Low down on a site robot, the rear left corner needs an apron that keeps feet away from a steered wheel and takes kicks.

x is to the left of the middle, y forward, heights from the floor.
- It closes the body from 90 to 290 mm high, from the middle of the rear end round to y = 38 mm on the side.
- The ABS body shell above ends in two vertical tabs, 250 to 290 mm high. One is 920 mm long on the side, in a plane through x = 354, y = 40 mm that flares out by 7.5 degrees toward the rear. The other is on the rear end at y = -990 mm, from x = 185 to 415 mm.
- The chassis ends in a steel plate, whose rear face is at y = -990 mm too. It reaches out to x = 172 mm, from 92 to 285 mm high, and has two M8 threads for the apron at x = 25 mm, 112 and 250 mm high.
- The wheel sweeps a 131 mm radius round x = 310, y = -720 mm.
- Nothing may stand beyond x = 510 mm.
- Rain, mud, sun; ten a year.

The apron is one strip of ABS, 200 mm high and 10 mm thick, cut flat and bent hot once at the corner. Ten a year need only a heater and a former for that. It is painted, because sun makes bare ABS brittle.

The thickness is there for kicks, since the strip hangs 160 mm below its tabs. It all goes outward: the inner face lies in the plane of the tabs, 143 mm from the wheel's steering axis, and so clears the tyre by 12 mm. The outside reaches 493 mm from the middle.

The corner turns by 97.5 degrees, because the side flares. Its inside radius is 50 mm, five times the thickness.

The strip is bonded to the tabs, ABS on ABS, over about 460 cm². Along the tabs it therefore needs no holes, and no screw heads stand out there to catch mud or clothing.

The inner end runs on 185 mm past its tab to the middle. Held by the bond alone, it would peel off when something catches it there. Two M8 button screws on washers therefore hold it to the end plate. Their 9 mm holes, at x = 25 mm, 112 and 250 mm high, are drilled after the bend.

The model, in build123d:

```python
"""Rear skirt left. Here x runs to the right of the middle, so the part lies at negative x; y runs forward, and z up from the floor."""

import functools
import math
from build123d import *

def sin(degrees):
    return math.sin(math.radians(degrees))


def cos(degrees):
    return math.cos(math.radians(degrees))


SIDES = (1, -1)  # right, left
SKIRT_LOW = 90
SKIRT_TOP = 290
WAIST_X = 354
WAIST_Y = 40
REAR_Y = -990
REAR_FLARE = 7.5
CORNER_R = 50
BAND_T = 10
SEAM = 1
END_PLATE_SCREWS = [(25, 112), (25, 250)]  # from the middle, and height
SCREW_HOLE = 9  # for M8


def room(x0, x1, y0, y1, z0, z1):
    return Solid.make_box(x1 - x0, y1 - y0, z1 - z0, Plane((x0, y0, z0)))


def wall(x, y, z, heading, lean):
    """A wall through the point that faces the heading and leans in: x runs along it, y up it, z out of it."""
    return Plane((x, y, z), x_dir=(-sin(heading), cos(heading), 0), z_dir=(cos(heading) * cos(lean), sin(heading) * cos(lean), sin(lean)))


def on(plane, u, z, side=1, out=0):
    """The place on a right-hand wall at u along it and height z, or its twin on the left."""
    p, x, n = plane.from_local_coords((u, (z - plane.origin.Z) / plane.y_dir.Z, out)), plane.x_dir, plane.z_dir
    return Plane((side * p.X, p.Y, p.Z), x_dir=(x.X, side * x.Y, 0), z_dir=(side * n.X, n.Y, n.Z))


def both(plane):
    return [on(plane, 0, plane.origin.Z, side) for side in SIDES]


def level(z, up=1):
    return Plane((0, 0, z), z_dir=(0, 0, up))


def hull(walls, out=0):
    """The body inside the walls, grown by out, with every edge rounded."""
    with BuildPart() as part:
        Box(5000, 5000, 5000)
        for plane in walls:
            split(bisect_by=plane.offset(-CORNER_R), keep=Keep.BOTTOM)
        offset(amount=CORNER_R + out, kind=Kind.ARC)
    return part.part


def skin(walls, out, t, within):
    """Sheet of thickness t, bent to that part of a hull."""
    for face in hull(walls, out).faces():
        for patch in ShapeList(face.intersect(within) or []).faces():
            add(Solid.thicken(patch, -t))


def pierce(place, d):
    """A hole through the sheet, square to the wall."""
    add(Solid.make_cylinder(d / 2, 4 * BAND_T, Plane(place.from_local_coords((0, 0, 2 * BAND_T)), z_dir=-place.z_dir)), mode=Mode.SUBTRACT)


REAR_SKIRT_SIDE, REAR_SKIRT_END = wall(WAIST_X, WAIST_Y, SKIRT_TOP, REAR_FLARE, 0), wall(0, REAR_Y, SKIRT_TOP, -90, 0)
FAR = [wall(0, 400, 0, 90, 0), level(1300), level(-200, -1)]


def rear_skirt():
    skin([*both(REAR_SKIRT_SIDE), REAR_SKIRT_END, *FAR], BAND_T, BAND_T, room(SEAM / 2, 900, -1100, WAIST_Y - 2 * SEAM, SKIRT_LOW, SKIRT_TOP))


@functools.cache
def make_rear_skirt_left():
    with BuildPart() as part:
        rear_skirt()
        for x, z in END_PLATE_SCREWS:  # they hold the inner end
            pierce(on(REAR_SKIRT_END, x, z), SCREW_HOLE)
        mirror(about=Plane.YZ, mode=Mode.REPLACE)
    return part.part


result = make_rear_skirt_left()
```
